Ground and pre-charge in a hot-plug SAS connector run through this contact, eleven to a plug and 330,000 a year. It carries 1.5 A, lasts 500 matings and meets a sprung contact that slides on from the tip, pushing lengthwise with about 1 N. Heights are from the circuit board, depths from the contact face. The standard asks for a face 0.84 mm wide ending at height 9.43 mm. The plastic housing is solid from 3.0 to 5.03 mm, with a slot 0.88 mm wide and 0.25 mm deep that runs on to 9.31 mm. Beneath it a way 0.49 mm wide goes down to 0.62 mm and ends at 9.47 mm, roofed by a lip about 0.2 mm thick over its last 0.16 mm. The contact goes in from the board's side, and is soldered to a land reaching 2.1 mm below the contact face.

Stamping from strip is the only sensible route at 330,000 a year. The strip is spring-hard phosphor bronze, 0.25 mm thick to fill the slot, with gold over nickel for the 500 matings and tin on the tail.

A square end would catch the sliding contact, so the tip bends down at 40° into the way under the lip and presents a ramp. This nose narrows to 0.45 mm to fit the way. In the solid part of the housing, barbs widen the blade to 0.98 mm and bite 0.05 mm into each side of the slot, which holds it against the lengthwise push.

The tail is 0.45 mm wide and turns through 90° to lie flat on its land. Both bends have an inner radius of 0.75 mm, three times the thickness, as hard bronze needs. The narrowest section is 0.11 mm², or 13 A/mm² at 1.5 A, over a few millimetres only.

The model, in FreeCAD:

```python
"""Long blade."""

import FreeCAD as App
import Part
from FreeCAD import Vector
from math import cos, radians, sin, tan

PITCH = 1.27
EAR_H = 5.5
STRIP, STRIP_R, PLAY, BITE = 0.25, 0.75, 0.04, 0.1  # contacts: thickness, bend radius, play in a groove, grip of the barbs
TAIL_W, FOOT_L = 0.45, 1.9
PLUG_H = 9.93
TONGUE_L = 4.9
BASE_Z = PLUG_H - TONGUE_L
OPENING_H = 3.0
BLADE_W, LONG = 0.84, 4.4
NOSE = 0.6
NOSE_ANGLE = 40


def mirrored(half):
    return half + [(-a, b) for a, b in reversed(half)]


def barbs(width, proud, start, end):
    """Half-widths of a root that bites into the sides of its way."""
    return [(width / 2, start), ((width + proud) / 2, start + 0.1), ((width + proud) / 2, end - 0.3), (width / 2, end)]


def prism(points, direction):
    return Part.Face(Part.makePolygon(points + points[:1])).extrude(direction)


def bends(shape, y):
    """Edges across the strip, along X, at the given Y."""
    return [e for e in shape.Edges if e.BoundBox.XLength > PITCH / 2 and abs(e.CenterOfMass.y - y) < 1e-4]


middle, tip, dive = -STRIP / 2, BASE_Z + LONG, radians(NOSE_ANGLE)
knee = tip - NOSE * cos(dive) - STRIP / 2 * sin(dive)
miter = STRIP / 2 * tan(dive / 2)
nose_y, nose_z = middle - NOSE * sin(dive), knee + NOSE * cos(dive)
across_y, across_z = STRIP / 2 * cos(dive), STRIP / 2 * sin(dive)

# the bent strip, seen from the side (Y, Z)
profile = [
    (middle - FOOT_L, 0),
    (0, 0),
    (0, knee + miter),
    (nose_y + across_y, nose_z + across_z),
    (nose_y - across_y, nose_z - across_z),
    (-STRIP, knee - miter),
    (-STRIP, STRIP),
    (middle - FOOT_L, STRIP),
]
strip = prism([Vector(-PITCH / 2, y, z) for y, z in profile], Vector(PITCH, 0, 0))
strip = strip.makeFillet(STRIP_R, bends(strip, -STRIP))
strip = strip.makeFillet(STRIP_R + STRIP, bends(strip, 0))

# half-widths along Z
edge = [
    (TAIL_W / 2, 0),
    (TAIL_W / 2, OPENING_H - 0.7),
    (BLADE_W / 2, OPENING_H - 0.4),
    *barbs(BLADE_W, PLAY + BITE, OPENING_H + 0.3, BASE_Z - 0.4),
    (BLADE_W / 2, knee - 0.25),
    (TAIL_W / 2, knee - 0.15),
    (TAIL_W / 2, PLUG_H),
]
outline = prism([Vector(x, -EAR_H, z) for x, z in mirrored(edge)], Vector(0, 2 * EAR_H, 0))

result = strip.common(outline)
Part.show(result)
```
